One side of a robot's elbow turns on a reducer, which alone sets the axis. The other side needs a support that carries load, lets cables through and doesn't force the axis out of line.

Datum: the elbow block's side face; heights run outward.

- Block: socket 64 mm across, 3 mm deep. In its floor are four M4 threads on a 55 mm circle, round a 45 mm hole.
- Shaft seal, 65 x 75 x 5, at 3.5 to 8.5 mm.
- Ball bearing, 65 x 85 x 10, at 10 to 20 mm, held in the outer cheek. Its inner ring turns with this part and measures 71.4 mm outside.
- The bearing's centre may lie up to 0.2 mm off the socket's.
- A 12 mm cable bundle passes through. So must a key for eight M5 cap screws on a 34 mm circle, deeper in the block.
- Radial load: about 140 N in use, up to 6 kN in an emergency stop.
- Grease and damp. 300 a year.

A hollow flanged sleeve does all of this. It is turned from C45, with journal, spigot and bore in one chucking, then drilled. Nickel plating protects it, with the bearing's seat masked.

The journal is 65.012 mm, a light press fit in the bearing. The seal runs beside it on a track of 64.9 mm, from 4 to 12.5 mm above the socket's floor. A 71 mm flange, 1.5 mm thick, stops the inner ring without touching the outer one.

The track is smaller because the bearing goes on from the spigot's end. If the track were as large as the journal, the bearing would have to be pressed over it, where nickel only 0.01 mm thick adds 0.02 mm to the press fit; the ring would then score the surface that the seal's lip needs. At 64.9 mm the track measures 64.92 mm after plating, and the bearing, whose bore is at least 64.985 mm, passes freely.

The spigot is only 63.6 mm in its 64 mm socket. The sleeve therefore finds its centre in the bearing first, and then four M4 screws through 4.5 mm holes clamp it down. In an emergency stop their friction may give; the spigot then meets the socket's wall.

The bore is 45 mm, like the hole behind it. The M5 heads reach 42.5 mm across, so they stay accessible. Between bore and screw holes 2.75 mm of steel remains. The length is 24.5 mm, from the socket's floor to the flange's outer face.

The model, in build123d:

```python
"""J3 pivot: the elbow's support sleeve. z = 0 is the socket's floor, 3 mm below the block's side face; z runs outward."""

import math
from collections import namedtuple
from functools import cache
from build123d import *

LINK_GAP = 2
LEAD_IN = 0.5
TIGHT = 0.012
TRACK_RELIEF = 0.1  # the seal's track is so much under size that the bearing passes freely, even after plating
PITCH = {3: 0.5, 4: 0.7, 5: 0.8, 6: 1, 8: 1.25}
CLEARANCE = {3: 3.4, 4: 4.5, 5: 5.5, 6: 6.6, 8: 9}
TAP_RUN_OUT = 3  # pitches drilled under a blind thread
ZERO_KEY = 4
TONGUE_HALF = 45
WRIST_HALF = 44
Bolts = namedtuple("Bolts", "circle count size")
SEALS = {"J1": (110, 122, 6), "J2": (113, 127, 6), "J3": (72, 84, 5), "J4": (80, 88, 4), "J5": (56, 64, 4), "J6": (40, 62, 6),
         "J2 pivot": (120, 140, 7), "J3 pivot": (65, 75, 5), "J5 pivot": (45, 52, 4),
         "J1 input": (38, 47, 5), "J3 input": (15, 21, 3), "J4 input": (25, 32, 4), "J5 input": (10, 16, 3)}
BEARINGS = {"6824": (120, 150, 16), "6813": (65, 85, 10), "6809": (45, 58, 7), "6808": (40, 52, 7), "6805": (25, 37, 7),
            "6902": (15, 28, 7), "6800": (10, 19, 5), "688": (8, 16, 5), "685": (5, 11, 5)}
Pivot = namedtuple("Pivot", "side bearing bore bolts")
PIVOTS = {"J2": Pivot(TONGUE_HALF, "6824", 102, Bolts(111, 6, 4)), "J3": Pivot(TONGUE_HALF, "6813", 45, Bolts(55, 4, 4)), "J5": Pivot(WRIST_HALF, "6809", 31, Bolts(38, 4, 3))}
PIVOT_SPIGOT = 3
PIVOT_LIP = 1.5
PIVOT_FLANGE = 1.5
BEARING_FLOAT, PIVOT_FLOAT = 1.5, 0.4


def polar(r, degrees, centre=(0, 0)):
    return (centre[0] + r * math.cos(math.radians(degrees)), centre[1] + r * math.sin(math.radians(degrees)))


def ring(circle, count, centre=(0, 0), phase=None):
    """A bolt circle; without a phase it straddles the first axis."""
    return [polar(circle / 2, (180 / count if phase is None else phase) + 360 * k / count, centre) for k in range(count)]


def bolt_ring(bolts, centre=(0, 0)):
    return ring(bolts.circle, bolts.count, centre)


def point(axis, level, spot=(0, 0)):
    """A spot is (y, z) across X, (x, z) across Y and (x, y) across Z."""
    k = "XYZ".index(axis[-1])
    return Vector(*spot[:k], level, *spot[k:])


def way_of(up):
    return point(up, -1 if up[0] == "-" else 1)


def on(up, level, spot=(0, 0), spin=0):
    """The place whose z points along up."""
    return Plane(point(up, level, spot), x_dir=point(up, 0, (1, 0)), z_dir=way_of(up)).location * Rot(0, 0, spin)


def across(axis, level=0):
    return {"X": Plane.YZ.offset(level), "Y": Plane.XZ.offset(-level), "Z": Plane.XY.offset(level)}[axis]


def polygon(points, rounds=None):
    """rounds: the radius of each rounded corner, by its index."""
    with BuildSketch() as outline:
        with BuildLine():
            Polyline(*points, close=True)
        make_face()
        for k, radius in (rounds or {}).items():
            fillet(outline.vertices().sort_by_distance((*points[k], 0))[0], radius)
    return outline.sketch


def prism(sketch, axis, start, end, taper=0, mode=Mode.ADD):
    """Extrudes a sketch along an axis; a taper narrows it toward the end."""
    way = point(axis, end - start).normalized()
    faces = [f if f.normal_at().dot(way) > 0 else -f for f in (across(axis, start) * sketch).faces()]
    return extrude(faces, abs(end - start), dir=way, taper=taper, mode=mode)


def spin(profile, at=Location(), mode=Mode.ADD):
    """Revolves (radius, height) points about the z of a place."""
    return revolve((at * (Plane.XZ * polygon(profile))).faces(), Axis.Z.located(at), mode=mode)


def steps(start, *stages):
    """(radius, height) points of diameters that follow each other; a stage is (diameter, where it ends)."""
    points = []
    for d, end in stages:
        points += [(d / 2, start), (d / 2, end)]
        start = end
    return points


def section(outside, inside=None, edge=LEAD_IN):
    """The half section of a turned piece, with a lead-in on every outer corner."""
    loop = outside + (inside or [(0, outside[0][1]), (0, outside[-1][1])])[::-1]
    loop = [Vector(p) for p, q in zip(loop, loop[1:] + loop[:1]) if p != q]
    points = []
    for a, b, c in zip(loop[-1:] + loop, loop, loop[1:] + loop[:1]):
        into, out = (b - a).normalized(), (c - b).normalized()
        size = min(edge, 0.6 * (b - a).length, 0.6 * (c - b).length)
        points += [b - into * size, b + out * size] if edge and b.X > 0 and into.cross(out).Z > 0.99 else [b]
    return [(round(p.X, 4), round(p.Y, 4)) for p in points]


Cut = namedtuple("Cut", "kind up level size depth spots", defaults=[((0, 0),)])


def cut_profile(cut):
    r, depth = cut.size / 2, cut.depth
    if cut.kind == "seat":
        return [(0, 0), (r + LEAD_IN, 0), (r, -LEAD_IN), (r, -depth), (0, -depth)]
    if cut.kind in ("tap", "ream"):
        core, floor = pilot_hole(cut)
        return [(0, 0), (r, 0), (r, -depth), (core / 2, -depth), (core / 2, -floor), (0, -floor - core / 2 * math.tan(math.radians(20)))]
    return [(0, 0), (r, 0), (r, -depth), (0, -depth)]


def pilot_hole(cut):
    """Diameter and depth of the drill that goes before a tap or reamer."""
    if cut.kind == "ream":
        return cut.size - 0.2, cut.depth + 1
    return round(cut.size - PITCH[cut.size], 1), cut.depth + TAP_RUN_OUT * PITCH[cut.size]


@cache
def turned(profile):
    with BuildPart() as piece:
        spin(list(profile))
    return piece.part


def machine(cuts):
    for cut in cuts:
        add([on(cut.up, cut.level, spot) * turned(tuple(cut_profile(cut))) for spot in cut.spots], mode=Mode.SUBTRACT)


def notch_ends(notch):
    return [polar(notch.root + ZERO_KEY / 2 + out, notch.angle, notch.centre) for out in (notch.length, 0)]


def notch_floor(notch):
    return notch.level + (notch.depth if notch.up[0] == "-" else -notch.depth)


def cut_notches(notches):
    for notch in notches:
        with BuildSketch(mode=Mode.PRIVATE) as slot:
            SlotArc(Edge.make_line(*notch_ends(notch)), ZERO_KEY)
        prism(slot.sketch, notch.up[1], notch.level, notch_floor(notch), mode=Mode.SUBTRACT)


def bearing_top(joint):
    """How far the outer face of a support bearing lies from the arm's middle."""
    pivot = PIVOTS[joint]
    return pivot.side + LINK_GAP + PIVOT_LIP + SEALS[f"{joint} pivot"][2] + BEARING_FLOAT + BEARINGS[pivot.bearing][2]


def lathe_piece(profile, cuts=(), notches=()):
    with BuildPart() as piece:
        spin(profile)
        machine(cuts)
        cut_notches(notches)
    return piece.part


def inner_ring_d(bearing):
    bore, outer, _ = BEARINGS[bearing]
    return round(bore + 0.32 * (outer - bore), 1)


def pivot_length(joint):
    return bearing_top(joint) - PIVOTS[joint].side + PIVOT_SPIGOT + PIVOT_FLANGE


def pivot_flange_d(joint):
    return math.floor(inner_ring_d(PIVOTS[joint].bearing))


def pivot_profile(joint):
    pivot, length = PIVOTS[joint], pivot_length(joint)
    seat = length - PIVOT_FLANGE - BEARINGS[pivot.bearing][2] - LEAD_IN  # where the seal's track ends and the bearing's seat begins
    return section(steps(0, (BEARINGS[pivot.bearing][0] - 1 - PIVOT_FLOAT, PIVOT_SPIGOT + 1), (BEARINGS[pivot.bearing][0] - TRACK_RELIEF, seat), (BEARINGS[pivot.bearing][0] + TIGHT, length - PIVOT_FLANGE), (pivot_flange_d(joint), length)), steps(0, (pivot.bore, length)))


def pivot_holes(joint):
    bolts = PIVOTS[joint].bolts
    return [Cut("drill", "+Z", pivot_length(joint), CLEARANCE[bolts.size], pivot_length(joint), bolt_ring(bolts))]


@cache
def make_j3_pivot():
    return lathe_piece(pivot_profile("J3"), pivot_holes("J3"))


result = make_j3_pivot()
```
